The suspension frame on each side of a rover swings on one pivot. This is its inner member, next to the body; it ties the pivot's hub to two sloping arms. Origin: the pivot's axis, with x forward and y up, in mm.

- Hub: 30 mm spigot, six M5 threads on a 45 mm circle, the first on the x axis.
- Arms' M5 bolts: (±36.4, 68.3), (±119.3, 12.4), (±16.0, 36.2), (±103.1, -22.5).
- A further M5 tie bolt: (0, -94).
- Two stop blocks on the body's side, held by M6 screws: (±44.4, -54.9), (±38.9, -43.1).
- Load: 60 N m about the pivot, either way, and 1.3 kN from the hub, square to the pivot. At the end of travel a stop block takes 970 N, 62 mm from the pivot.
- Sand and dust; 4 needed a year.

All the bolts lie inside a rhombus whose upper edges run parallel to the arms at 34°, so that is the outline: 314 mm long and 212 mm high before its corners are rounded to 4 mm. The centres of the arms' upper bolts lie about 11 mm from the edge.

The load stays mostly in the plate's plane. At the hub, 60 N m on six screws 22.5 mm from the axis is 444 N each, or 29 MPa against a 3.04 mm thick hole. The hub's 1.3 kN presses its seat with under 20 MPa. Sheet of 6061-T6 at this thickness is enough.

Laser cutting gives the outline and the bolt holes, all with clearance. Only the 30 mm hole is bored afterwards, with a chamfer, because the hub's spigot centres the whole frame there and the screws then merely clamp.

The model, in FreeCAD:

```python
"""Inner apex plate."""

import math
import FreeCAD as App
import Part
from FreeCAD import Vector

ARM_ANGLE = 34
ROCKER_SWING = 25
WEB_T = 3.04
LEAD_IN = 0.5
CLEAR = {3: 3.4, 4: 4.5, 5: 5.5, 6: 6.6}
APEX_H, APEX_CORNER = 106, 4
APEX_W = APEX_H / math.tan(math.radians(ARM_ANGLE))
ARM_BOLTS = [(-8, 77), (92, 77)]
SPACER_BOLTS = [(-7, 39), (98, 39)]
FOOT_BOLT = -94
PIVOT_PILOT_D = 30
PIVOT_PCD = 45
PIVOT_SCREWS = 6
BUFFER_R = 62
STOP_SCREW = (17, 6.5)


def polar(radius, angle):
    return radius * math.cos(math.radians(angle)), radius * math.sin(math.radians(angle))


def ring_of(radius, count, start=0):
    return [polar(radius, start + 360 * k / count) for k in range(count)]


def on_arm(s, n):
    """A place on the forward arm as (forward, up) from the pivot."""
    along, drop = polar(1, ARM_ANGLE)
    return s * along + n * drop, n * along - s * drop


def seat(d, depth):
    """A bore with its lead-in."""
    bore = Part.makeCylinder(d / 2, depth - LEAD_IN)
    lead_in = Part.makeCone(d / 2, d / 2 + LEAD_IN, LEAD_IN, Vector(0, 0, depth - LEAD_IN))
    return bore.fuse(lead_in)


def turn(angle):
    return App.Rotation(Vector(0, 0, 1), angle)


def holes(d, places):
    return [Part.makeCylinder(d / 2, WEB_T + 2, Vector(x, y, -1)) for x, y in places]


SPACER_PLACES = [(way * x, y) for way in (1, -1) for x, y in (on_arm(*bolt) for bolt in SPACER_BOLTS)]
APEX_BOLTS = [(way * x, y) for way in (1, -1) for x, y in (on_arm(*bolt) for bolt in ARM_BOLTS)] + SPACER_PLACES + [(0, FOOT_BOLT)]
PIVOT_PLACES = ring_of(PIVOT_PCD / 2, PIVOT_SCREWS)
STOP_SCREWS = [(STOP_SCREW[0], way * STOP_SCREW[1]) for way in (-1, 1)]
STOP_PLACES = [
    App.Placement(Vector(0, 0, 0), turn(way * ROCKER_SWING))
    * App.Placement(Vector(0, -BUFFER_R, 0), turn(90 - 90 * way))
    for way in (1, -1)
]
STOP_BOLTS = [tuple(place.multVec(Vector(x, y, 0)))[:2] for place in STOP_PLACES for x, y in STOP_SCREWS]


def apex_outline():
    corners = [(APEX_W, 0), (0, APEX_H), (-APEX_W, 0), (0, -APEX_H), (APEX_W, 0)]
    return Part.Face(Part.makePolygon([Vector(x, y, 0) for x, y in corners]))


plate = apex_outline().extrude(Vector(0, 0, WEB_T))
upright = [e for e in plate.Edges if abs(e.CenterOfMass.z - WEB_T / 2) < 0.01]
plate = plate.makeFillet(APEX_CORNER, upright)

plate = plate.cut(holes(CLEAR[5], APEX_BOLTS))
plate = plate.cut(holes(CLEAR[6], STOP_BOLTS))
plate = plate.cut(holes(CLEAR[5], PIVOT_PLACES))
plate = plate.cut(seat(PIVOT_PILOT_D, WEB_T))

result = plate
Part.show(result)
```
